The guide closes the top of a twin-tube damper's cylinder, centres the 18 mm rod and holds its seal.

Heights are from the cylinder's upper end face. The cylinder is 35 mm in bore and 38 mm outside; its mouth has a short lead. The surrounding tube has a 44 mm bore, opening to 44.5 mm from 10 to 20 mm up; above that it flares to the cap's thread. A screwed cap presses on the guide at 24 mm. Oil and gas between the tubes must not escape past the guide.

Bought parts to house: a lined bush 20 mm outside and 15 mm long, a rod seal 30 mm outside and 7 mm high, and an O-ring of 40 x 2.5 mm. Oil that creeps through the bush must not build pressure under the seal.

A buffer 31 mm across strikes the underside with up to 10 kN. 12,000 a year.

The stepped round shape suits pressing from powder, and 12,000 a year pays for the tools. It is sintered steel, with the fits and the O-ring groove turned and the drain hole drilled afterwards. Steam treatment then closes its pores, through which gas would otherwise seep past the O-ring and the seal.

A 34.94 mm spigot reaches 6 mm into the cylinder, and the lower 7 mm of an 11 mm high land of 44.44 mm fits the outer tube, so one part lines up both. The land's groove is 40.5 mm in diameter, which squeezes the O-ring by 20%.

The bush sits in the lower 15 mm and the seal in the top 7 mm. Between them a 25 mm chamber collects the creeping oil, and a 2.5 mm hole drains it below the land to the reservoir. The seal then sees only gas pressure.

Below the land the waist is 42 mm, leaving the drain an open gap. The underside is flat beyond the buffer's 31 mm, and the 10 kN passes up through the wall round the seal to the cap.

The model, in FreeCAD:

```python
"""Rod guide. Centres both tubes; oil that passes the bush drains from under the seal to the reservoir.

Heights here are from the guide's underside, 6 mm below the cylinder's upper end face.
"""

import FreeCAD as App
import Part
from FreeCAD import Vector

seat_d = 44.5
bore = 35
guide_h, guide_spigot_h, guide_waist_d, guide_land_h, guide_fit, guide_lead = 30, 6, 42, 11, 0.06, 1.3
bush_d, bush_len, seal_d, seal_h, drain_room_d, drain_d = 20, 15, 30, 7, 25, 2.5
oring_bore = 40.5
oring_groove_w = 3.3
oring_z = 23

r, spigot, land, seal_z = (seat_d - guide_fit) / 2, (bore - guide_fit) / 2, guide_h - guide_land_h, guide_h - seal_h
profile = [
    (bush_d / 2, 0), (spigot - guide_lead, 0), (spigot, guide_lead), (spigot, guide_spigot_h), (guide_waist_d / 2, guide_spigot_h),
    (guide_waist_d / 2, land), (r, land), (r, guide_h), (seal_d / 2 + 0.4, guide_h), (seal_d / 2, guide_h - 1), (seal_d / 2, seal_z),
    (drain_room_d / 2, seal_z), (drain_room_d / 2, bush_len), (bush_d / 2 + 0.3, bush_len), (bush_d / 2, bush_len - 0.8)]
wire = Part.makePolygon([Vector(x, 0, z) for x, z in profile + profile[:1]])
guide = Part.Face(wire).revolve(Vector(0, 0, 0), Vector(0, 0, 1), 360)

oring_base = Vector(0, 0, oring_z - oring_groove_w / 2)
oring_groove = Part.makeCylinder(seat_d / 2, oring_groove_w, oring_base).cut(
    Part.makeCylinder(oring_bore / 2, oring_groove_w, oring_base)
)
drain = Part.makeCylinder(drain_d / 2, r, Vector(0, 0, (bush_len + land) / 2), Vector(1, 0, 0))

result = guide.cut(oring_groove).cut(drain)
Part.show(result)
```
